We need the battery deck for a small quadcopter, 500 a year. It closes the board space and carries a 100 g pack, which presses with 20 N in a hard landing.

Take the craft's centre as datum, x toward the tail. The deck rests on four metal seats, with M2.5 screws from above at (-34.6, ±10.5) and (38, ±9.75) mm. Beside each seat a 4.2 mm wide shoulder stands 4.05 mm beyond the screw; the deck's ends must back it in a crash and stop the metal turning.

A stick-on ring, 40 mm long and 18 mm wide, sits centred at x 5.8. Its sides are about 4 mm wide and its ends 2.3 mm, and it needs solid deck beneath. A strap goes round pack and deck and must not creep fore or aft. Propellers of 51 mm turn about x ±27.4, y ±41.8. Every gram counts, and carbon laminate can't be had.

The deck is a beam 72.6 mm long between its screws, loaded near the middle. I rout it from 2 mm FR4. At the weakest tooth root 4.6 mm of laminate is left on each side of the window, and 20 N gives about 40 MPa there, a tenth of the sheet's 415 MPa.

Four saw teeth a side, at 6.9 mm pitch and about 4.4 mm deep, bite into the strap's folds. Two long windows lie inside the ring, with a bridge between them, and two more lie beyond its ends. The strips left between windows are about 3 mm wide, so the ring's 2.3 mm ends sit on solid sheet to within 0.1 mm.

The ears end 4 mm past the screws, 0.05 mm from the shoulders, with corners of R0.5 and R1 to keep the flat wider than the metal. At 27.6 mm wide, the plate clears the propellers by 2.8 mm.

The part in CadQuery (millimetres):

```python
"""Top plate."""

import math

import cadquery as cq

TOP_T = 2
NOSE_X, NOSE_Y = -34.6, 10.5  # screws into the two nose seats
TAIL_X, TAIL_Y = 38, 9.75  # screws into the two tail seats
EAR = 4  # from a screw to the end of the plate
EAR_IN_R, EAR_OUT_R = 0.5, 1  # tight corners keep an ear's end flat past both edges of its shoulder
SCREW_HOLE = 2.6  # close, so that the screw holds the shoulder against the ear
TAIL_NOTCH = [(35.2, 5.3, 6)]
TOOTH_X, TOOTH_PITCH, TEETH = -8.2, 6.9, 4
TOOTH_TIP, TOOTH_ROOT = (14.2, 0.9), (7.3, 1.15)  # y of the corner, radius
TOP_NOSE = [(-33.1, 0, 14), (-35.2, 7.4, 2.5), (NOSE_X - EAR, 7.6, EAR_IN_R), (NOSE_X - EAR, 13.8, EAR_OUT_R), (-30, 13.8, 14), (-19.5, 10.2, 35), (-10.7, 9.3, 2.5)]
TOP_TAIL = [(15, 9.2, 2.5), (26, 9.3, 35), (37.3, 13.1, 7), (TAIL_X + EAR, 13, EAR_OUT_R), (TAIL_X + EAR, 6.8, EAR_IN_R)]
TOP_WINDOWS = [
    [(-27.3, 0, 2.5), (-29.8, 8.5, 1.7), (-21.5, 5.9, 30), (-14.8, 4.8, 1.7)],
    [(-11.7, 4.7, 1.7), (0.6, 3.7, 1.1)],
    [(3.7, 3.6, 1.1), (12, 3.6, 60), (23.6, 4.7, 1.7)],
    [(26.8, 4.7, 1.7), (33.9, 5.9, 1.1), (31.9, 0, 9)],
]
FRAME_SCREWS = [(x, side * y) for x, y in ((NOSE_X, NOSE_Y), (TAIL_X, TAIL_Y)) for side in (-1, 1)]


def outline(corners):
    """A closed wire through corners, each rounded by its radius."""
    points = [cq.Vector(x, y, 0) for x, y, _ in corners]
    wire = cq.Workplane("XY")
    for i, (_, _, r) in enumerate(corners):
        corner = points[i]
        back = (points[i - 1] - corner).normalized()
        ahead = (points[(i + 1) % len(points)] - corner).normalized()
        half = back.getAngle(ahead) / 2
        setback = r / math.tan(half)
        start = corner + back * setback
        middle = corner + (back + ahead).normalized() * (r / math.sin(half) - r)
        end = corner + ahead * setback
        wire = wire.lineTo(start.x, start.y) if i else wire.moveTo(start.x, start.y)
        wire = wire.threePointArc((middle.x, middle.y), (end.x, end.y))
    return wire.close()


def both_sides(corners):
    """The corners of one side, followed by their mirror image in the centre line."""
    return corners + [(x, -y, r) for x, y, r in reversed(corners) if y]


def top_outline():
    teeth = [(TOOTH_X + k * TOOTH_PITCH / 2, *(TOOTH_ROOT if k % 2 else TOOTH_TIP)) for k in range(2 * TEETH - 1)]
    return outline(both_sides(TOP_NOSE + teeth + TOP_TAIL + TAIL_NOTCH))


plate = top_outline().extrude(TOP_T)
for window in TOP_WINDOWS:
    plate = plate.cut(outline(both_sides(window)).extrude(TOP_T))
plate = plate.cut(cq.Workplane("XY").pushPoints(FRAME_SCREWS).circle(SCREW_HOLE / 2).extrude(TOP_T))

result = plate
```
